A terminal block for gripper cables sits on a flat panel at a robot's wrist, among falling brick chips. It needs a cover that a fitter can take off on site.

- Panel: flat, 328 × 124 mm, with a tab standing up at each end. It is mounted upright, with its long sides nearly level; heights here are measured out from its face. The tabs are 90 mm wide and 20 mm high at their flat part, and their outer faces are 364.4 mm apart.
- Each tab has an M4 thread, 20 mm above the panel and on its long centreline.
- Keep 110 mm free above the panel, for the gripper's own plugs and slack cable.
- One cable, 6 mm thick, comes in along the panel from below, through the lower long side, 66 mm to the right of the middle as one faces the panel.
- No sharp corners, as crews brush past. A hand may pull with 300 N.
- 200 a year.

A deep box with round corners is awkward in sheet metal, and its seams would need sealing. I mould it in ABS, 3 mm thick, as one shell of 372 × 124 × 125 mm. That leaves 122 mm inside. Upright corners have a 14 mm radius, and the top edge 10 mm.

At this volume the tool has to stay simple, so nothing may need a slide. The walls have 1° of draft and the tool parts at the rim. The cable's notch is open at the rim, 22 mm wide there and 24 mm high. Its sides lean by 7°, so the two tool halves can shut against each other to form it. The two screw holes in the ends would need slides, and are drilled afterwards.

The end walls pass outside the panel's tabs with under a millimetre of play, and one M4 screw at each end holds the cover. The 300 N pull still has to be tried.

The end walls stand 19 mm beyond the panel, and the tabs fill only 90 of the 118 mm between the long walls. The bare shell would so let chips in by a hole of about 19 × 14 mm on each side of each tab. I shut each with a block of closed-cell foam in the cover's corner, 25 mm along the cover, 15 mm across and 20 mm deep, with one upright edge rounded to 11 mm to suit the corner. It laps 6 mm over the panel, stands 2 mm proud of the rim and is 1 mm wider than the hole, so that it presses on the panel and the tab. Acrylic tape holds it, as the solvent in contact glue attacks ABS.

CAD program (CadQuery, mm):

```python
"""Wrist cover. Foam blocks, stuck into its four corners afterwards, shut the holes beside the panel's tabs."""

import math
import cadquery as cq

CLEARANCE = {4: 4.5}
length, width, depth = 372, 124, 125
wall = 3
edge = 14
screw_height = 20
notch = (66, 16)


def wrist_cover_skin(inset=0):
    outline = (
        cq.Sketch()
        .rect(length - 2 * inset, width - 2 * inset)
        .vertices()
        .fillet(edge - inset)
    )
    return (
        cq.Workplane("XY")
        .placeSketch(outline)
        .extrude(depth - inset, taper=1)
        .faces(">Z")
        .edges()
        .fillet(edge - 4 - inset)
    )


def wrist_cover_notch():
    half_width = (notch[1] + 6) / 2
    height = 1.5 * notch[1]
    half_top = half_width - height / math.tan(math.radians(83))
    return (
        cq.Workplane("XZ", origin=(notch[0], -width / 2, 0))
        .polyline([(-half_width, 0), (half_width, 0), (half_top, height), (-half_top, height)])  # the cable's way in
        .close()
        .extrude(2 * wall, both=True)
    )


def cover_screws():
    return (
        cq.Workplane("YZ", origin=(0, 0, screw_height))
        .circle(CLEARANCE[4] / 2)
        .extrude(length / 2 + 1, both=True)
    )


cover = (
    wrist_cover_skin()
    .cut(wrist_cover_skin(wall))
    .cut(wrist_cover_notch())
    .cut(cover_screws())
)

result = cover
```
